- Passes a speed lever's swing to a fork that slides gears along a shaft.
- Datum: the straight end edge of the fork, a steel plate 11.8 mm thick and 30 high there. It has two M5 threads, 8 mm above and below its middle.
- Facing it is a crank with a 12 mm unhardened steel pin of 110 mm radius. The pin's tip stops 15.4 mm from the edge, the crank's face 33 mm.
- The crank swings 29.4° to either side and moves the fork 54 mm each way. Meanwhile the pin travels 14 mm up and down across the edge's middle.
- A hand puts 250 N on the lever's knob, 118 mm from its pivot: up to 310 N at the pin, at the ends of its swing.
- Lost motion at the pin: at most 0.2 mm. It must come off the fork for assembly.
- Oil spray. 60 a year.

The piece needs two slots, back to back: one holds the fork, the other lets the pin slide up and down while it pushes sideways.

The fork's slot is 11.85 wide and 6 deep. Its cheeks take the shifting force. But the pin pushes some 22 mm beyond the fork's edge, and 310 N there tip the jaw with 6.8 N m. Over half the fork's thickness, 5.9 mm, that pulls at each of the two M5 screws with about 580 N; tightened to some 6 kN, they hold it. Their heads sink 6 mm into the floor of the other slot, out of the pin's way.

The pin's slot is 12.1 wide, 0.1 mm of play, and 14 deep. Its floor stays 1.4 mm short of the pin's tip, and the jaw ends 5 mm before the crank. The pin needs about 13 mm to each side of the middle; a height of 44 gives 22.

At 30 mm wide, the cheeks beside the pin are 9 mm thick, which 310 N hardly stresses. Both slots run straight through a sawn C45 block: a 10 mm cutter opens each, then finishes its two sides to width.

CAD program (build123d, mm):

```python
"""Fork jaw. One slot grips the fork; the crank's pin runs in the other.

The fork's edge lies at x = 170, with its middle on y = z = 0; the crank is toward +x, and z is up.
"""

from typing import NamedTuple
from build123d import *

PX = Vector(1, 0, 0)
UP = Vector(0, 0, 1)
NX = -PX
PLAY = 0.05  # of the fork in its slot
GROOVE_W = 12
CRANK_X = 203
FORK_T = GROOVE_W - 0.2
JAW_X = (164, CRANK_X - 5)
JAW_FLOORS = (170, 184)


def both(half):
    return (-half, half)


def about(middle, width):
    return (middle - width / 2, middle + width / 2)


def length(span):
    return span[1] - span[0]


def place(at, axis=UP, toward=None):
    """The place of a piece whose z lies along axis, and whose x (its keyway) points toward."""
    if toward is None:
        toward = PX if abs(axis.Z) > 0.9 else UP - axis * axis.Z
    return Plane(Vector(at), x_dir=toward, z_dir=axis).location


def at_z(axis, z):
    return Vector(*axis, z)


def block(x, y, z, radius=0, along=Axis.Z):
    (x0, x1), (y0, y1), (z0, z1) = sorted(x), sorted(y), sorted(z)
    solid = Solid.make_box(x1 - x0, y1 - y0, z1 - z0, Plane((x0, y0, z0)))
    return solid.fillet(radius, solid.edges().filter_by(along)) if radius else solid


def round_z(d, axis, span):
    return Solid.make_cylinder(d / 2, abs(length(span)), Plane(at_z(axis, min(span))))


def outline(points):
    return Face(Wire.make_polygon(points))


def spun(profile):
    """A solid of revolution about z from (radius, z) points."""
    return Solid.revolve(outline([(r, 0, z) for r, z in profile]), 360, Axis.Z)


def turned(start, *steps, bore=0, edge=0):
    """Steps of (diameter, up to z) from z = start, with a chamfer on both ends."""
    profile, z = [], start
    for d, end in steps:
        profile += [(d / 2, z), (d / 2, end)]
        z = end
    if edge:
        first, last = profile[0][0], profile[-1][0]
        profile = [(first - edge, start), (first, start + edge), *profile[1:-1], (last, z - edge), (last - edge, z)]
    return spun([(bore / 2, start), *profile, (bore / 2, z)])


def join(*solids):
    add(list(solids))


def cut(*solids):
    add(list(solids), mode=Mode.SUBTRACT)


CLEARANCE = {4: 4.5, 5: 5.5, 6: 6.6, 8: 9, 10: 11, 12: 13.5, 16: 17.5, 24: 26}
COUNTERBORE = {4: 8, 5: 10, 6: 11, 8: 15, 10: 18, 12: 20, 16: 26, 24: 40}


class Screws(NamedTuple):
    """A set of like screws: seats lie under the heads, way is where the shanks point, grip is what they clamp."""
    d: int
    long: int
    way: Vector
    seats: list
    grip: float
    sunk: float = 0
    button: bool = False
    headless: bool = False

    def holes(self, series=CLEARANCE):
        steps = [(COUNTERBORE[self.d], 0)] if self.sunk else []
        hole = turned(-self.sunk, *steps, (series[self.d], self.grip))
        return [place(seat, self.way) * hole for seat in self.seats]

    def taps(self):
        hole = round_z(self.d, (0, 0), (self.grip, self.long + self.d / 2))
        return [place(seat, self.way) * hole for seat in self.seats]

    def only(self, *indices):
        return self._replace(seats=[self.seats[k] for k in indices])

    def at(self, *places):
        """The same set on copies of its piece, which all face one way."""
        way = (places[0] * Pos(self.way)).position - places[0].position
        return self._replace(way=way, seats=[(p * Pos(Vector(seat))).position for p in places for seat in self.seats])


def grid(xs, ys, zs):
    return [(x, y, z) for x in xs for y in ys for z in zs]


JAW_SCREWS = Screws(5, 20, NX, grid([JAW_FLOORS[1] - 6], [0], both(8)), length(JAW_FLOORS) - 6, 6)

z = both(22)
with BuildPart() as jaw:
    join(block(JAW_X, both(15), z))
    cut(block((JAW_X[0], JAW_FLOORS[0]), about(0, FORK_T + PLAY), z), block((JAW_FLOORS[1], JAW_X[1]), about(0, 12.1), z), *JAW_SCREWS.holes())

result = jaw.part
```
